- Joins the magnet rotor of a frameless steering motor to the input shaft of its reducer.
- Datum: end face of the input shaft's flange, z away from the reducer.
- Flange: 32 mm across, bore 19, six M3 threads 4.5 deep on a 25.5 mm circle.
- Rotor ring: bore 33, 10 long, to be bonded with its lower end at z = 6.5. Its air gap to the stator is 0.6 mm.
- Stator windings around it: bore 44, from z = 2.
- A tube, 15 mm across, runs through the middle and turns only with the wheel's steering.
- An encoder ring begins at z = 24.5.
- Up to 1 N m and 1,200 rpm, both ways, in a sealed housing.
- Yearly need: 400.

With an air gap of only 0.6 mm, the rotor has to run true to the shaft. The sleeve is turned from 6061 tube, light enough to add little inertia.

A skirt 2 mm deep fits over the flange's 32 mm rim and centres the sleeve, so the screws only clamp. Above it a 36 mm collar ends at z = 6.5, and that shoulder sets the rotor's height against the stator. The seat is 32.97 mm, which leaves 0.03 mm for the adhesive.

The bore is 19 mm like the shaft's, 2 mm clear of the tube all round. Six 3.4 mm holes run the full 18 mm length. M3 × 22 screws then reach 4 mm into the threads, and their heads end 3.5 mm below the encoder ring. The wall inside the holes is about 1.5 mm, enough because the screws pull straight along it.

The model, in build123d:

```python
"""Rotor sleeve. The end face of the shaft's flange, the brief's z = 0, is at z = 145.5 here."""

import math
from build123d import *

SEAT_Z = 110
INPUT_D = 32
INPUT_RISE = 35.5
INPUT_SCREW_R = 12.75
INPUT_BORE = 19
STACK_Z = 152
ROTOR_BORE = 33
SLEEVE_L = 18
CLEAR = {2.5: 2.9, 3: 3.4, 4: 4.5, 5: 5.5, 6: 6.6, 8: 9}
Z = Vector(0, 0, 1)
CUT = Mode.SUBTRACT


def sin(degrees):
    return math.sin(math.radians(degrees))


def cos(degrees):
    return math.cos(math.radians(degrees))


def ring(radius, count, start=0):
    return [(radius * cos(start + 360 * k / count), radius * sin(start + 360 * k / count)) for k in range(count)]


def level(points, z):
    return [(x, y, z) for x, y in points]


def rods(d, points, way, length, mode=Mode.ADD):
    add([Solid.make_cylinder(d / 2, length, Plane(p, z_dir=way)) for p in points], mode=mode)


def holes(d, points, way, depth):
    rods(d, points, way, depth, CUT)


def outline(points, plane=Plane.XY, radius=0):
    with BuildSketch(plane) as sketch:
        area = sum(a[0] * b[1] - a[1] * b[0] for a, b in zip(points, [*points[1:], points[0]]))
        Polygon(*(points if area > 0 else points[::-1]), align=None)
        if radius:
            fillet(sketch.vertices(), radius)
    return sketch.sketch


def spun(profile, mode=Mode.ADD):
    """Revolves (radius, z) points about z."""
    revolve(outline(profile, Plane.XZ), Axis.Z, mode=mode)


INPUT_Z = SEAT_Z + INPUT_RISE
INPUT_SCREWS = ring(INPUT_SCREW_R, 6)

r, top = ROTOR_BORE / 2 - 0.015, INPUT_Z + SLEEVE_L
with BuildPart() as hub:
    spun([(INPUT_BORE / 2, INPUT_Z), (INPUT_D / 2 + 0.015, INPUT_Z), (INPUT_D / 2 + 0.015, INPUT_Z - 2), (18, INPUT_Z - 2), (18, STACK_Z), (r, STACK_Z), (r, top - 0.5), (r - 0.5, top), (INPUT_BORE / 2, top)])
    holes(CLEAR[3], level(INPUT_SCREWS, top), -Z, SLEEVE_L)

result = hub.part
```
